- Outer skin and load face of a flatbed cart; 300 a year.
- Datum: floor under the middle of the rear face; y forward, z up, mm.
- Lies on a flat plate, 572 x 870, top at z 236, centred at y 455. The plate takes the 150 kg payload.
- Steel sleeves, 13 across, rise through it at (±100, 55), (±100, 235), (±235, 100), (±235, 290); so does a 20 wide, round-ended pad, end centres at y 196 and 240.
- Two modules are bolted on the sleeves and a trolley hitch on the pad, all at z 241. Foam washers, 26 across, under the modules hold the deck down round the sleeves.
- Cables rise at (±150, 95) through 34 mm holes in the plate.
- Held at the front on two M6 threads at x ±235, z 170, in faces at y 902 that lean back 3°.
- A 40 mm stop button passes the front at x -185, z 154.
- A charging coil looks out through the right flank.
- Rear controls, x -175 to 175 and up to z 172, two brake release levers reached from the rear at x ±187, and a front scanner, 80 wide, stay open.
- Bumper top: z 97. Indoors, 5 to 35 °C.

The flank must let a charging field through, so the skin is plastic. One large hollow piece at this volume suits vacuum forming in ABS over a raised tool, with openings routed afterwards. The 3° draft lets it leave the tool and matches the leaning front faces. Corners are R50 and the top edge R9, which a drawn sheet follows.

The sheet will not keep the 4 mm that the program draws all over. Top and walls are 0.94 m² on a footprint of 0.55 m², so 4 mm sheet would average about 2.3 mm if none were drawn in from round the tool. Before the tool is ordered, the drawing must ask for 4 mm in the deck and at least 2 mm in walls and corners, and the former picks a thicker sheet to suit. Under the modules the deck may reach 4.5 mm at most, since only 5 mm lie between plate and modules and the foam washers need the rest. A raised tool leaves the deck thickest, so the hot sheet must be blown up and stretched before the tool rises into it. The raised tool keeps the inside true, so thinner walls still fit the front faces.

The plate below carries the payload, so a 4 mm deck only has to spread it. ABS grows about 0.09 mm per metre and degree. Over the 850 mm from the front screws to the last sleeves, 15 degrees move it 1.1 mm. The sleeve holes are therefore 17 mm, 2 mm clear all round, and the pad's slot has the same room.

The rear notch is 436 mm wide and the front one 300 mm, both up to z 182. The skirt ends at z 100, above the bumper, and at z 112 along the rear 290 mm. A 44 mm hole passes the stop button.

CAD program (CadQuery, mm):

```python
"""Shell."""

import math
import cadquery as cq

SIDES = (-1, 1)  # left, right; the cart drives toward +y, and its rear face is y = 0
LENGTH, WIDTH, DECK = 910, 610, 240
SHELL_WALL, SHELL_DRAFT, SHELL_CORNER, SHELL_EDGE = 4, 3, 50, 9
SKIRT_Z, ARCH_Z, ARCH_Y = 100, 112, 290  # the skirt's lower edge is higher beside the drive wheels
NOTCH_W, NOTCH_Z, NOTCH_R = 436, 182, 10
NOSE_NOTCH_W = 300  # the scanner looks out here
CABLE_WAY_D = 34
SLEEVE_D, SHELL_FLOAT, NOSE_HOLE = 13, 2, 8  # the shell is fixed at its nose, and floats round the steel that carries modules and hitch
RAIL_X = 235
REAR_Y = 55
MODULE_Y = 235
TAB_SCREW = 70
BUMPER_AT = -20
BEAM = 20
MODULE_BOLT_X, MODULE_BOLT_YS = 100, (100, 290)
MODULE_BOLTS = [(MODULE_BOLT_X, REAR_Y), (MODULE_BOLT_X, MODULE_Y), *[(RAIL_X, y) for y in MODULE_BOLT_YS]]
CABLE_WAY = (150, 95)
HITCH_BOLT_YS = (196, 240)
HITCH_PAD_W = 20
HITCH_MIDDLE = sum(HITCH_BOLT_YS) / 2
STOP_AT = (154, 34, 140)
STOP_ZS = (116, 224)
FRONT_STOP_X, FRONT_STOP_HOLE = 185, 44  # the front stop button stands 16 proud of the front wall, behind the end of the bumper's travel


def polar(r, angle):
    return r * math.cos(math.radians(angle)), r * math.sin(math.radians(angle))


NOSE = cq.Plane(origin=(0, LENGTH, SKIRT_Z), xDir=(-1, 0, 0), normal=(0, *polar(1, SHELL_DRAFT)))  # the front wall's outer face; y runs up it
FRONT_STOP = (FRONT_STOP_X, BUMPER_AT - BEAM / 2 + STOP_ZS[1] - STOP_AT[2])
DECK_BOLTS = [(s * x, y) for s in SIDES for x, y in MODULE_BOLTS]
CABLE_WAYS = [(s * CABLE_WAY[0], CABLE_WAY[1]) for s in SIDES]
NOSE_SCREWS = [(s * RAIL_X, TAB_SCREW) for s in SIDES]


def shell_body(inset):
    """The shell's solid form, inset from its outer face."""
    shrink = inset / math.cos(math.radians(SHELL_DRAFT))
    outline = (
        cq.Sketch()
        .rect(WIDTH - 2 * shrink, LENGTH - 2 * shrink)
        .vertices()
        .fillet(SHELL_CORNER - shrink)
    )
    return (
        cq.Workplane("XY", origin=(0, LENGTH / 2, SKIRT_Z))
        .placeSketch(outline)
        .extrude(DECK - inset - SKIRT_Z, taper=SHELL_DRAFT)
        .faces(">Z")
        .edges()
        .fillet(SHELL_EDGE - inset)
    )


shell = shell_body(0).cut(shell_body(SHELL_WALL))

arch = cq.Workplane("XY").box(2 * WIDTH, ARCH_Y + 1, ARCH_Z, centered=(True, False, False)).translate((0, -1, 0))
shell = shell.cut(arch)

for width, y in ((NOTCH_W, 0), (NOSE_NOTCH_W, LENGTH)):
    notch = cq.Workplane("XY").box(width, 60, 2 * NOTCH_Z).edges("|Y").fillet(NOTCH_R)
    shell = shell.cut(notch.translate((0, y, 0)))

shell = (
    shell.copyWorkplane(cq.Workplane("XY", origin=(0, 0, DECK)))
    .pushPoints(DECK_BOLTS)
    .circle(SLEEVE_D / 2 + SHELL_FLOAT)
    .cutBlind(-SHELL_WALL)
    .pushPoints([(0, HITCH_MIDDLE)])
    .slot2D(
        HITCH_BOLT_YS[1] - HITCH_BOLT_YS[0] + HITCH_PAD_W + 2 * SHELL_FLOAT,
        HITCH_PAD_W + 2 * SHELL_FLOAT,
        90,
    )
    .cutBlind(-SHELL_WALL)
    .pushPoints(CABLE_WAYS)
    .circle(CABLE_WAY_D / 2)
    .cutBlind(-SHELL_WALL)
)

for places, d in ((NOSE_SCREWS, NOSE_HOLE), ([FRONT_STOP], FRONT_STOP_HOLE)):
    holes = (
        cq.Workplane(NOSE)
        .workplane(offset=1)
        .pushPoints(places)
        .circle(d / 2)
        .extrude(-(SHELL_WALL + 2))
    )
    shell = shell.cut(holes)

result = shell
```
